Datum: front face and bore axis; depths run rearward.

- **Job:** middle body of a servo motor. It holds the stator, joins two end castings and sheds heat.
- **Stator:** steel ring, 88.10–88.12 mm outside, from 24 to 64 mm deep. It must resist 15 N m with the body at 100 °C and the ring at 110 °C. The winding behind it lies within 85 mm diameter.
- **Angle lock:** an M4 × 6 set screw from the underside, 44 mm deep; its tip stops 42.85 mm from the axis.
- **End castings:** faces 96 mm apart; spigots 91.96 mm, 6.5 mm long, each with an O-ring.
- **Front screws:** M4, reaching 8 mm in, at (±45.3, ±29) and (±29, ±45.3).
- **Rear screws:** M5, reaching 9 mm in, at (±45.3, ±28.3).
- **Outside:** within 100 mm square. M8 bolts with 13 mm heads pass on the diagonals, 57.5 mm from the axis.
- **Quantity:** 6,000 a year, IP64.

The section can stay the same from end to end, so I extrude it in 6063-T6, saw it, and bore and tap it. A casting would need draft along all 96 mm.

Four flats 64 mm wide carry the screws. Between them the corners step in to R49, which leaves 8.5 mm to each M8 axis, 2 mm more than the head needs. The cost is a wall of only 1.0 mm beside the M4 threads.

The stator seat is 88 M7, so the ring sits 0.10 to 0.155 mm tight. When hot, aluminium gains about 0.07 mm on the steel, and 0.03 mm of grip remains. For assembly at 180 °C the bore opens 0.32 mm and the ring drops in freely. It stops on a shoulder at 64 mm, where the bore narrows to 86 mm and still clears the winding.

Both ends have 92 H7 registers, 7.5 mm deep, so the spigots never bottom. Their chamfered mouths lead the O-rings in.

The part in CadQuery (millimetres):

```python
"""Housing."""

import math
import cadquery as cq

FLAT = 50  # axis to each of the four flats
STEP = 32  # half the width of a flat
CORNER_R = 49  # the corners are stepped in to this arc
EDGE_R, ROOT_R = 1, 0.5
SHIELD_L = 18
HOUSING_L = 96
SCREW_OUT = 45.3  # axis to the rows of body screws
FRONT_ACROSS, REAR_ACROSS = 29, 28.3  # along those rows
PITCH = {2.5: 0.45, 3: 0.5, 4: 0.7, 5: 0.8, 6: 1}
DRILL_POINT = 140
REGISTER_D, REGISTER_L = 92, 7.5
FRONT_TAP = 10
FRONT_DRILL = 12.5
CAP_TAP = 11
CAP_DRILL = 13.5
STATOR_D = 88
STACK_L = 40
STACK_Z = -62
LOCK_THREAD = 4
LEAD_IN_D, HOUSING_BORE, SEAT_RELIEF = 89, 86, 2  # before and behind the stator's seat
STACK_FRONT, STACK_BACK = STACK_Z + STACK_L / 2, STACK_Z - STACK_L / 2


def tan(degrees):
    return math.tan(math.radians(degrees))


def four(x, y):
    return [(x, y), (-x, y), (-x, -y), (x, -y)]


FRONT_SCREWS = four(SCREW_OUT, FRONT_ACROSS) + four(FRONT_ACROSS, SCREW_OUT)
CAP_SCREWS = four(SCREW_OUT, REAR_ACROSS)


def revolved(points):
    """A profile of (radius, z) points, revolved about z."""
    return cq.Workplane("XZ").polyline(points).close().revolve(360, (0, 0, 0), (0, 1, 0))


def tapped_hole(d, tap, drill):
    """A blind thread from z = 0 down, with the rest of its core hole and the drill's point."""
    core = (d - PITCH[d]) / 2
    return revolved([(0, 0), (d / 2, 0), (d / 2, -tap), (core, -tap), (core, -drill), (0, -drill - core / tan(DRILL_POINT / 2))])


def body(length):
    """The body: four flats, the corners stepped in."""
    return (
        cq.Workplane("XY")
        .rect(2 * FLAT, 2 * STEP)
        .extrude(-length)
        .union(cq.Workplane("XY").rect(2 * STEP, 2 * FLAT).extrude(-length))
        .union(cq.Workplane("XY").circle(CORNER_R).extrude(-length))
        .edges("|Z")
        .filter(lambda e: math.hypot(e.Center().x, e.Center().y) > CORNER_R + 1)
        .fillet(EDGE_R)
        .edges("|Z")
        .filter(lambda e: math.hypot(e.Center().x, e.Center().y) < CORNER_R + 1)
        .fillet(ROOT_R)
    )


def housing_bore():
    """(radius, z) along the housing's bore, from the front face at z = 0."""
    register, seat, shoulder, back = REGISTER_D / 2, STATOR_D / 2, STACK_BACK + SHIELD_L, -HOUSING_L
    return [(register + 1, 0), (register, -1), (register, -REGISTER_L), (LEAD_IN_D / 2, -REGISTER_L), (LEAD_IN_D / 2, STACK_FRONT + SHIELD_L + 3),
            (seat, STACK_FRONT + SHIELD_L + 1), (seat, shoulder + SEAT_RELIEF), (seat + 0.45, shoulder + SEAT_RELIEF / 2), (seat + 0.45, shoulder), (HOUSING_BORE / 2, shoulder),
            (HOUSING_BORE / 2, back + REGISTER_L), (register, back + REGISTER_L), (register, back + 1), (register + 1, back)]


housing = body(HOUSING_L).cut(revolved([(0, 0), *housing_bore(), (0, -HOUSING_L)]))

front_hole = tapped_hole(4, FRONT_TAP, FRONT_DRILL)
for x, y in FRONT_SCREWS:
    housing = housing.cut(front_hole.translate((x, y, 0)))

cap_hole = tapped_hole(5, CAP_TAP, CAP_DRILL).rotate((0, 0, 0), (1, 0, 0), 180)
for x, y in CAP_SCREWS:
    housing = housing.cut(cap_hole.translate((x, y, -HOUSING_L)))

# for the stator's lock screw, in the underside
housing = housing.cut(
    cq.Workplane("XZ", origin=(0, -FLAT, STACK_Z + SHIELD_L)).circle(LOCK_THREAD / 2).extrude(-(FLAT - STEP))
)

result = housing
```
